Cartons hang from this part of a vacuum gripper. Datum is its centre. Above it lies a flat lid, 760 × 410 × 12 mm, with M6 threads at x ±123 and ±369, y ±194, and at x ±369, y 0. Screw heads stand 11.5 mm out of the lid's underside within 700 × 264 mm; a 2 mm rubber gasket, 715 × 279 mm outside, surrounds that field and wants 0.4 mm of squeeze. Below, a sponge of 722 × 368 mm is glued on. It has 18 openings, 105 mm square, at a pitch of 118 mm, each with a valve (M20×1.5, thread 12 mm long) in its middle. Six vacuum switches in the lid, at x ±25, ±143 and ±261, alternately at y ±158, must each read one opening and not the chamber. The vacuum is 60 kPa, and cartons pull with 2.6 kN. Its weight comes off the payload. 600 a year.

The part must be chamber, manifold and flat gripping face at once, so I mill it from 25 mm plate in 6061-T6. A pocket of 700 × 264 mm, 13 mm deep, clears the screw heads by 1.5 mm, joins all 18 valves and takes out 6.5 kg. The remaining 12 mm floor is just the length of the valves' threads.

When no carton covers the valves, air presses this floor upward with 60 kPa. Over the 264 mm span that is about 26 MPa between the threads.

Round the pocket runs a rebate 1.6 mm deep. The 2 mm gasket is squeezed by 0.4 mm in it, and the plates meet metal to metal. Six 4 mm passages lead from the openings past the chamber to the switches, each in its own O-ring groove.

The M6 heads are sunk 6.5 mm into the underside, outside the sponge, so the plate comes off without disturbing it. It is anodised.

The model, in CadQuery:

```python
"""Suction plate. x and y start at its centre, z points up, and z = 0 lies 763 above its upper face."""

import math
import cadquery as cq


def grid(xs, ys):
    return tuple((x, y) for x in xs for y in ys)


def top(z):
    return cq.Workplane(cq.Plane((0, 0, z), (1, 0, 0), (0, 0, 1)))


def under(z):
    return cq.Workplane(cq.Plane((0, 0, z), (1, 0, 0), (0, 0, -1)))


CLEAR = {3: 3.4, 4: 4.5, 5: 5.5, 6: 6.6, 8: 9, 10: 11, 12: 13.5, 16: 17.5, 24: 30}

O_RING_GROOVE = 0.8
GASKET_T = 2
SQUEEZE = 0.4
HOOD_T, HOOD_Z = 12, -751  # the lid's thickness and the height of its upper face
HOOD_SPOTS = grid((-369, -123, 123, 369), (-194, 194)) + grid((-369, 369), (0,))
CELL_X, CELL_Y = (-295, -177, -59, 59, 177, 295), (-118, 0, 118)
VALVE_SPOTS = grid(CELL_X, CELL_Y)
SWITCH_OFFSET = (34, 40)
SWITCH_PASSAGE = 4
SWITCH_O_RING = (14, 3)
SWITCH_SPOTS = tuple((x - math.copysign(SWITCH_OFFSET[0], x), (-1) ** k * (CELL_Y[-1] + SWITCH_OFFSET[1])) for k, x in enumerate(CELL_X))
SUCTION, SUCTION_T, SUCTION_R, PLENUM, PLENUM_R, REBATE = (760, 410), 25, 10, (700, 264, 13), 20, 8  # the gasket lies in the rebate
SUCTION_Z = HOOD_Z - HOOD_T
SUCTION_FACE = under(SUCTION_Z - SUCTION_T)
VALVE_TAPS = 20
HOOD_SCREW_SINKS = (11, 6.5)  # diameter and depth


def rounded(length, width, depth, radius):
    """A block with rounded corners, down from the plate's upper face."""
    return top(SUCTION_Z).rect(length, width).extrude(-depth).edges("|Z").fillet(radius)


def grooves(size, spots):
    """The grooves for O-rings in the plate's upper face."""
    bore, cord = size
    return (
        top(SUCTION_Z)
        .pushPoints(spots)
        .circle((bore + 2.35 * cord) / 2)
        .circle((bore - 0.35 * cord) / 2)
        .extrude(-O_RING_GROOVE * cord)
    )


face = (
    rounded(*SUCTION, SUCTION_T, SUCTION_R)
    .cut(rounded(*PLENUM, PLENUM_R))
    .cut(rounded(PLENUM[0] + 2 * REBATE, PLENUM[1] + 2 * REBATE, GASKET_T - SQUEEZE, PLENUM_R + REBATE))
    .cut(grooves(SWITCH_O_RING, SWITCH_SPOTS))
)

face = (
    face
    .copyWorkplane(SUCTION_FACE)
    .pushPoints(VALVE_SPOTS)
    .hole(VALVE_TAPS)
    .copyWorkplane(SUCTION_FACE)
    .pushPoints(HOOD_SPOTS)
    .cboreHole(CLEAR[6], *HOOD_SCREW_SINKS)
    .copyWorkplane(top(SUCTION_Z))
    .pushPoints(SWITCH_SPOTS)
    .hole(SWITCH_PASSAGE)
)

result = face
```
